At a palletizing robot's elbow a rigid link passes the "level" from one rod to the next. It swings on the elbow shaft. Depths are to the left of the arm's mid-plane.

- Shaft bearings: two 32013 X (100 mm outside, 23 mm wide), at 194 to 217 and 272 to 295, with a 100 mm seal from 184 to 194
- Front rod: pivot 505 mm ahead of the shaft and 290 above; its eye fills 210 to 272; up to 5.2 kN
- Rear rod: pivot 515 behind and 265 above; its eye fills 283 to 345; up to 6.0 kN
- Both rods turn on flanged pins fitted from the left: 50 mm shank, six M8 on a 94 mm circle
- With the arm back, the rear rod's body, from depth 302 outward, passes 155 mm from the shaft's axis on the lower rear side
- Keep outside depth 178, and at the rear arm outside 196: the forearm's tail swings past there, with a pin flange 118 mm across, 585 mm from the shaft's axis
- A cable hood bolts to the hub's left face: four M6 on a 240 mm circle
- 400 a year; it rides on the moving arm, so keep it light

The rods run at different depths, so the link can't be flat. Its front arm lies outside the front rod, at 276 to 320 mm, and its rear arm inside the rear rod, at 202 to 266. The hub between them spans 182 to 323 and joins the two levels.

A sand casting makes this cranked shape in one piece, with a core in the hub and one under the offset arm, and A356 keeps the moving mass low. The rods' moment is about 1.0 kN m. Even a bare 24 mm web, 140 mm deep as at the front arm's narrow end, sees only 13 MPa from it. The rods also pull beside the arms and so bend them sideways. The rear arm has the worst of it: 6.0 kN, 67 mm off the middle of its 22 mm web, makes 0.40 kN m, or 29 MPa in the bare web where it is 172 mm deep. With 9 MPa from the rods' moment and 2 MPa of direct pull that comes to 40 MPa, against the 60 MPa or so that sand-cast A356 stands in fatigue when heat-treated to T6. So the arms are pocketed, with ribs left round the edges for stiffness.

The bearings sit in 100 mm bores from both faces, with 55 mm of metal between the seats as shoulders. The pins' faces, bores and threads are machined from the left.

Beside the hub the rim steps back to a depth of 296 mm, 6 mm clear of the rear rod as it passes.

CAD program (CadQuery, mm):

```python
"""Triangle. Origin on the elbow shaft's axis, in the arm's mid-plane; X forward, Y up, Z to the right, so depths to the left are negative Z."""

import math
import cadquery as cq

REAR_PIN, FRONT_PIN = (-515, 265), (505, 290)  # short sides of the two levelling parallelograms
STOCK, DRAFT, LEAD_IN, DRILL_POINT = 3, 1, 0.8, 140
PITCH = {6: 1, 8: 1.25}
TAP_DRILL = {6: 5, 8: 6.8}
ANCHOR_Z = -270
WALL_IN = -202
LARGE_BEARING = (65, 100, 23)
SMALL_SEAL = (50, 68, 7)
PIN_SCREW_R = 47
TRIANGLE_Z = (-323, -182)
PZ = (0, 0, 1)
NZ = (0, 0, -1)


class Eye(tuple):
    """A round eye (x, y, r) of an outline."""


def polar(r, angle):
    return r * math.cos(math.radians(angle)), r * math.sin(math.radians(angle))


def ring(r, count, z, at=(0, 0), start=0):
    return [(at[0] + x, at[1] + y, z) for x, y in (polar(r, start + 360 * k / count) for k in range(count))]


def oblong(x0, y0, x1, y1, r=0):
    return [(x0, y0, r), (x1, y0, r), (x1, y1, r), (x0, y1, r)]


def outline(marks, inset=0):
    """A wire drawn anticlockwise through corners (x, y, radius) and round eyes."""
    if len(marks) == 1:
        x, y, r = marks[0]
        return cq.Wire.makeCircle(r - inset, cq.Vector(x, y, 0), cq.Vector(0, 0, 1))
    lines = []
    for a, b in zip(marks, marks[1:] + marks[:1]):
        ra, rb = (m[2] if isinstance(m, Eye) else 0 for m in (a, b))
        turn = math.atan2(b[1] - a[1], b[0] - a[0]) - math.acos((ra - rb) / math.dist(a[:2], b[:2]))
        normal = cq.Vector(math.cos(turn), math.sin(turn))
        lines.append((normal, normal.dot(cq.Vector(a[0], a[1])) + ra - inset))
    ends = []
    for mark, (n, c), (m, d) in zip(marks, lines[-1:] + lines, lines):
        bend = n.cross(m).z
        if isinstance(mark, Eye):
            r, centre = mark[2] - inset, cq.Vector(mark[0], mark[1])
        else:
            r = mark[2] and (max(mark[2] - inset, 1) if bend > 0 else min(-mark[2] - inset, -1))
            centre = cq.Vector(((c - r) * m.y - (d - r) * n.y) / bend, ((d - r) * n.x - (c - r) * m.x) / bend)
        ends.append((centre + n * r, centre + m * r, cq.Vector(-n.y, n.x)))
    edges = []
    for (start, end, along), following in zip(ends, ends[1:] + ends[:1]):
        if (end - start).Length > 1e-6:
            edges.append(cq.Edge.makeTangentArc(start, along, end))
        edges.append(cq.Edge.makeLine(end, following[0]))
    return cq.Wire.assembleEdges(edges)


def slab(marks, z0, z1, edge=(0, 0), mid=None, draft=DRAFT):
    """An outline drawn from z0 to z1, with draft to both sides of the parting at mid; edge rounds the (lower, upper) face."""
    mid = z0 if mid is None else mid
    slope = math.tan(math.radians(draft))
    wires = [outline(marks, abs(z - mid) * slope).moved(cq.Location((0, 0, z))) for z in sorted({z0, mid, z1})]
    body = cq.Workplane(obj=cq.Solid.makeLoft(wires, True))
    for r, face in zip(edge, ("<Z", ">Z")):
        if r:
            body = body.faces(face).edges().fillet(r)
    return body


def sculpted(side, plan, edge, mid=0):
    """A link's body from its side view (x, y) and its plan (x, z), rounded where the two meet."""
    low, high = min(m[1] for m in plan) - 5, max(m[1] for m in plan) + 5
    section = outline(plan).moved(cq.Plane.named("XZ").location)
    prism = cq.Workplane("XZ").add(section).toPending().extrude(1000, both=True)
    body = slab(side, low, high, mid=mid).intersect(prism).val()
    flanks, rims = ([e for f in body.Faces() if (abs(f.normalAt().z) > 0.1) == flank for e in f.Edges()] for flank in (True, False))
    meeting = [e for e in body.Edges() if any(e.isSame(f) for f in flanks) and any(e.isSame(r) for r in rims)]
    return cq.Workplane(obj=body.fillet(edge, meeting))


def hole_section(kind, d, depth):
    """What a cut takes away as (r, z), with z = 0 on the face."""
    r, z, above = d / 2, -depth, STOCK + 1

    def tip(radius, depth):
        return [(radius, depth), (0, depth - radius / math.tan(math.radians(DRILL_POINT / 2)))]

    if kind == "spot":
        return [(0, above), (r, above), (r, 0), (0, 0)]
    if kind == "bore":
        return [(0, 0), (r + LEAD_IN, 0), (r, -LEAD_IN), (r, z), (0, z)]
    if kind == "tap":
        core, pitch = TAP_DRILL[d], PITCH[d]
        return [(0, above), (r, above), (r, z), (core / 2, z), *tip(core / 2, z - 3 * pitch)]
    return [(0, above), (r, above), *tip(r, z)]


def machine(body, cuts):
    """Faces, bores, drills and taps the body."""
    for kind, out, spots, d, depth in cuts:
        tool = cq.Workplane("XZ").polyline(hole_section(kind, d, depth)).close().revolve(360, (0, 0, 0), (0, 1, 0)).val()
        for spot in spots:
            body = body.cut(cq.Workplane(obj=tool.moved(cq.Plane(spot, (1, 0, 0), out).location)))
    return body


def pin_seat(at, z, depth):
    """The face, bore and six threads for a flanged pivot pin that comes from the left."""
    return [("spot", NZ, [(*at, z)], 156, 0), ("bore", NZ, [(*at, z)], SMALL_SEAL[0], depth), ("tap", NZ, ring(PIN_SCREW_R, 6, z, at), 8, 18)]


HOOD_TURN, HOOD_SCREWS = 142, (-125, -55, 55, 125)
TRIANGLE_MID, TRIANGLE_CLAMPS = -288, [(385, 215), (200, 60), (-195, 50), (-385, 190)]  # holes for holding on the machine
TRIANGLE_SEATS = (-194 - LARGE_BEARING[2], -272)
ROD_ROOM_R, ROD_ROOM_Z, ROD_ROOM_TURN = 136, -296, 226  # the rim steps down beside the hub, where the rear rod passes over it with the arm back
TRIANGLE_CUTS = [("spot", NZ, [(0, 0, TRIANGLE_Z[0])], 280, 0), ("bore", NZ, [(0, 0, TRIANGLE_Z[0])], LARGE_BEARING[1], TRIANGLE_SEATS[1] - TRIANGLE_Z[0]),
                 ("spot", PZ, [(0, 0, TRIANGLE_Z[1])], 180, 0), ("bore", PZ, [(0, 0, TRIANGLE_Z[1])], LARGE_BEARING[1], TRIANGLE_Z[1] - TRIANGLE_SEATS[0]),
                 ("tap", NZ, [(*polar(120, a + HOOD_TURN), TRIANGLE_Z[0]) for a in HOOD_SCREWS], 6, 15),
                 *pin_seat(FRONT_PIN, TRIANGLE_Z[0], 50), *pin_seat(REAR_PIN, ANCHOR_Z, WALL_IN - ANCHOR_Z + 2),
                 ("drill", NZ, [(x, y, -304 if x > 0 else -258) for x, y in TRIANGLE_CLAMPS], 6.6, 30)]


def triangle_casting():
    side = [Eye((0, 0, 145)), Eye((*FRONT_PIN, 70)), (-10, 88, 330), Eye((*REAR_PIN, 86))]
    plan = [(-650, -266, 0), (-330, -266, 100), (-140, -320, 80), (620, -320, 0), (620, -276, 0), (290, -276, 80), (130, WALL_IN, 80), (-650, WALL_IN, 0)]
    rear = [(-142, -54, 12), (-150, 45, 100), (-120, 135, 18), (-400, 290, 25), (-462, 165, 25)]
    rod_room = slab(oblong(ROD_ROOM_R, -260, 220, 100, 10), -330, ROD_ROOM_Z, (0, 5), draft=1)
    return (
        sculpted(side, plan, 10, TRIANGLE_MID)
        .cut(slab([Eye((*REAR_PIN, 73))], -225, WALL_IN + 4, (5, 0), mid=WALL_IN + 4, draft=3))
        .cut(rod_room.rotate((0, 0, 0), (0, 0, 1), ROD_ROOM_TURN))
        .union(slab([Eye((0, 0, 135))], TRIANGLE_Z[0] - STOCK, TRIANGLE_MID, mid=TRIANGLE_MID, draft=2))
        .cut(slab([Eye((0, 0, 128)), (285, 58, 15), (215, 188, 15), (0, 100, 200), (-105, 118, 15)], -280, WALL_IN + 4, (5, 0), mid=WALL_IN + 4, draft=2))
        .union(slab([Eye((0, 0, 76))], -282, TRIANGLE_Z[1] + STOCK, draft=2))
        .union(slab([Eye((*FRONT_PIN, 62))], TRIANGLE_Z[0] - STOCK, -305, mid=-305, draft=3))
        .union(slab([Eye((*REAR_PIN, 72))], ANCHOR_Z - STOCK, -260, mid=-260, draft=5))
        .cut(slab([(158, -22, 22), (455, 188, 25), (398, 275, 25), (85, 122, 14), (140, 60, 120)], -330, -304, (0, 7), draft=8))
        .cut(slab(rear, -330, -258, (0, 6), draft=3))
        .cut(slab(rear, -236, WALL_IN + 4, (6, 0), mid=WALL_IN + 4, draft=5))
        .cut(cq.Workplane("XY", origin=(0, 0, TRIANGLE_Z[0] - 10)).circle(90 / 2).extrude(TRIANGLE_Z[1] - TRIANGLE_Z[0] + 20))
    )


result = machine(triangle_casting(), TRIANGLE_CUTS)
```
